Background: a stack of lens cells in a microscope objective has to be clamped from behind, and the same piece limits the light to the right aperture.

- Datum: the rear face of the last cell, an annulus 12.5 to 13.4 mm across.
- The last lens bulges 0.4 mm behind the datum on the axis, with a 23.1 mm radius; it must not be touched.
- The barrel round it has a female M14.5 x 0.5 thread from 0.3 mm ahead of the datum to 2.7 mm behind, where the barrel ends.
- Focal length 36 mm, numerical aperture 0.15.
- It is tightened, eased once for adjustment and tightened again, all from the rear.
- Light passes both ways, so bright edges harm contrast.
- Yearly need: 3,000.

The aperture is 2 × 36 × 0.15 = 10.8 mm, so the ring's own bore serves as the stop. At that diameter the lens has already fallen 0.24 mm below the datum, so the flat underside clears it and presses only on the cell.

The ring is turned and threaded from brass bar in one chucking, which keeps the stop centred on the thread, and then blackened. The bore is straight for 1.2 mm and opens in a cone to 13 mm at the rear.

Total height is 2.4 mm, 0.3 mm inside the barrel's end. The thread takes the first 1.7 mm. Behind it, a 13.8 mm neck lies below the thread's root and carries two spanner slots, 0.6 mm wide and 0.7 mm deep. Cut there, they leave no burrs on the thread.

CAD program (CadQuery, mm):

```python
"""Retaining ring."""

import cadquery as cq

EDGE = 0.2  # chamfer at each end of the thread
RING_D, RING_H = 14.5, 2.4  # M14.5 x 0.5
PUPIL_D, PUPIL_H, RING_MOUTH_D = 10.8, 1.2, 13  # aperture stop: 2 x 36 mm x NA 0.15
SLOT_W, SLOT_DEPTH = 0.6, 0.7
RING_NECK_D, RING_NECK = 13.8, RING_H - SLOT_DEPTH  # the slots lie in a neck, clear of the thread


def half_section(outside, inside):
    """The sketch of a turned piece: both contours as (diameter, height), from the front to the rear."""
    return cq.Workplane("XZ").polyline([(d / 2, z) for d, z in outside + inside[::-1]]).close()


def broken(d, front, rear, edge=EDGE):
    """The contour of an outside diameter with a chamfer at each end."""
    return [(d - 2 * edge, front), (d, front + edge), (d, rear - edge), (d - 2 * edge, rear)]


outside = [*broken(RING_D, 0, RING_NECK), (RING_NECK_D, RING_NECK), (RING_NECK_D, RING_H)]
ring = half_section(outside, [(PUPIL_D, 0), (PUPIL_D, PUPIL_H), (RING_MOUTH_D, RING_H)]).revolve(
    360, (0, 0, 0), (0, 1, 0)
)

# Spanner slots
slots = cq.Workplane("XY").workplane(offset=RING_H).rect(RING_D + 1, SLOT_W).extrude(-SLOT_DEPTH)
ring = ring.cut(slots)

result = ring
```
